Job: carry a robot's forearm from its shoulder, as the straight piece between two flanges.

Requirements, measured from the shoulder flange's stop face:
- The elbow flange's stop face is at 271.7 mm.
- Each flange has a spigot 80.5 mm across and 30 long that points into this piece, and a neck 86 across that it should meet flush. The spigots can be cross-drilled.
- Two clamps, each 18 mm wide, grip an 86 mm round at 63.4 and 239.4 mm.
- Wires with 8 mm plugs are drawn through.
- The flanges must stay aligned about the long axis for life.
- Bending up to 150 N m from the drives, and up to 257 N m for a moment when a joint's brake catches and slips; up to the same in twist. Sag matters more than strength.
- Indoor use, wiped down. 3,000 a year.

Flush necks and clamps fix the outside at 86 mm, so wall and joints are what I choose. I take drawn 6061-T6 tube with a 3 mm wall. At 257 N m the thinnest section, 2.7 mm at the ends, sees 257,000 × 43 / 613,500 = 18 MPa. Strength is no issue; the large diameter serves stiffness.

Each end is bored to 80.6 mm for 31 mm, which leaves 0.05 all round for epoxy and room beyond the spigot's tip. The bond covers about 7,600 mm², so 257 N m of twist shears it at only 0.8 MPa.

Glue alone could creep or be set crooked. Two 3 mm pins at each end, 8 and 15 mm in, clock the flanges and back the bond. All four holes are drilled in one line in one jig, and they stay clear of both clamps. Boring and drilling stock tube needs no tooling beyond that jig. The tube is anodised.

The model, in CadQuery:

```python
"""Upper tube."""

import cadquery as cq

UPPER_ARM = 425
LARGE_PORT_X = 69.65  # barrel and port
DOWEL = 3
UPPER_R = 43
FLANGE_NECK = 7
TUBE_WALL = 3
UPPER_SPIGOT = 30
SOCKET_WALL, TUBE_BOND = 2.7, 0.05  # the tubes' ends are bored to this wall, and bonded on their spigots with epoxy
TUBE_PINS = (8, 15)  # two pins clock a tube's end and back its bond
UPPER_LENGTH = UPPER_ARM - 2 * (LARGE_PORT_X + FLANGE_NECK)


def tube_pins(end, sense=1):
    """The places of the two pins of a tube that ends at this height."""
    return [(0, end + sense * back) for back in TUBE_PINS]


def socket_profile(radius, spigot):
    """The bored end of an arm tube, from its mouth inward"""
    bore = radius - SOCKET_WALL
    return [(bore + 0.3, 0), (bore, 0.3), (bore, spigot + 1), (radius - TUBE_WALL, spigot + 1.3)]


def arm_tube(radius, spigot, length):
    socket = socket_profile(radius, spigot)
    bore = [*socket, *[(r, length - z) for r, z in socket[::-1]]]
    return (
        cq.Workplane("XZ")
        .polyline([(radius, 0), (radius, length), *bore[::-1]])
        .close()
        .revolve(360, (0, 0), (0, 1))
    )


def upper_pins():
    return tube_pins(0) + tube_pins(UPPER_LENGTH, -1)


pin_holes = (
    cq.Workplane("YZ", origin=(-UPPER_R, 0, 0))
    .pushPoints(upper_pins())
    .circle(DOWEL / 2 + TUBE_BOND)
    .extrude(2 * TUBE_WALL)
)
tube = arm_tube(UPPER_R, UPPER_SPIGOT, UPPER_LENGTH).cut(pin_holes)

result = tube
```
